This gear drives the turning top of a rack carrier, meshing with a 108-tooth ring of module 3 and 20 degrees pressure angle whose axis is 189 mm away. With the reducer's mounting face as zero, the ring's teeth reach from 19.5 to 45.5 mm and the turning disc passes at 54.5; the reducer's 20 mm shaft has a shoulder at 22, ends at 45.5, and carries a 6 x 6 x 20 key and an M8 thread in its end. It must pass 40 N m at its peak and 25 steadily, at 30 rpm and in both directions, and 300 are made a year.

The centre distance gives 2 × 189/3 − 108 = 18 teeth, just enough to hob without undercut. The tip circle is 60 mm.

At 40 N m the tooth force is 40/0.027 = 1.5 kN. On 23.5 mm of shared width that bends a tooth at about 70 MPa. Wear from constant reversing matters more, so I choose 42CrMo4, hobbed and then hardened, with the bore ground afterwards.

The width is 24 mm, from the shaft's shoulder to half a millimetre past its end. A washer on the end screw then clamps the gear, not the shaft, and still has room under the disc.

The 2.8 mm keyway lies under a tooth, with 10 mm of metal left to the root circle. Both ends of the bore have a 0.5 mm lead-in. Each tooth is thinned by 0.1 mm for play.

The model, in CadQuery:

```python
"""Turn pinion. z = 0 is its face on the shaft's shoulder, 22 mm from the reducer's mounting face; z points to the disc."""

import math
import cadquery as cq

LEAD_IN = 0.5


def polar(radius, angle):
    return (radius * math.cos(math.radians(angle)), radius * math.sin(math.radians(angle)))


BACKLASH = 0.1  # off each gear's teeth
GEAR_W = 24
OUTPUT_D = 20
KEY_6 = (6, 6, 3.5, 2.8)
TURN_MODULE = 3
TURN_PINION_TEETH = 18


def gear(module, teeth):
    """Involute teeth of 20 degrees, one of them centred on +x."""
    pitch_r = module * teeth / 2
    base, tip, root = pitch_r * math.cos(math.radians(20)), pitch_r + module, pitch_r - 1.25 * module

    def involute(r):
        angle = math.acos(min(1, base / r))
        return math.degrees(math.tan(angle) - angle)

    def half(r):
        return math.degrees((math.pi * module / 2 - BACKLASH) / 2 / pitch_r) + involute(pitch_r) - involute(r)

    foot = half(base)
    flank = (base + tip) / 2
    outline = cq.Workplane("XY").moveTo(*polar(root, -foot))
    for k in range(teeth):
        mid = 360 * k / teeth
        outline = (
            outline
            .lineTo(*polar(base, mid - foot))
            .threePointArc(polar(flank, mid - half(flank)), polar(tip, mid - half(tip)))
            .threePointArc(polar(tip, mid), polar(tip, mid + half(tip)))
            .threePointArc(polar(flank, mid + half(flank)), polar(base, mid + foot))
            .lineTo(*polar(root, mid + foot))
            .threePointArc(polar(root, mid + 180 / teeth), polar(root, mid + 360 / teeth - foot))
        )
    return outline.close()


module = TURN_MODULE
teeth = TURN_PINION_TEETH
bore = OUTPUT_D
key = KEY_6

keyway = cq.Workplane("XY").box(bore / 2 + key[3], key[0], GEAR_W, centered=(False, True, False))

result = (
    gear(module, teeth)
    .extrude(GEAR_W)
    .faces(">Z")
    .workplane(origin=(0, 0, GEAR_W))
    .hole(bore)
    # both rims of the bore: the only edges centred on the axis
    .edges(cq.selectors.BoxSelector((-1, -1, -1), (1, 1, GEAR_W + 1)))
    .chamfer(LEAD_IN)
    .cut(keyway)
)
```
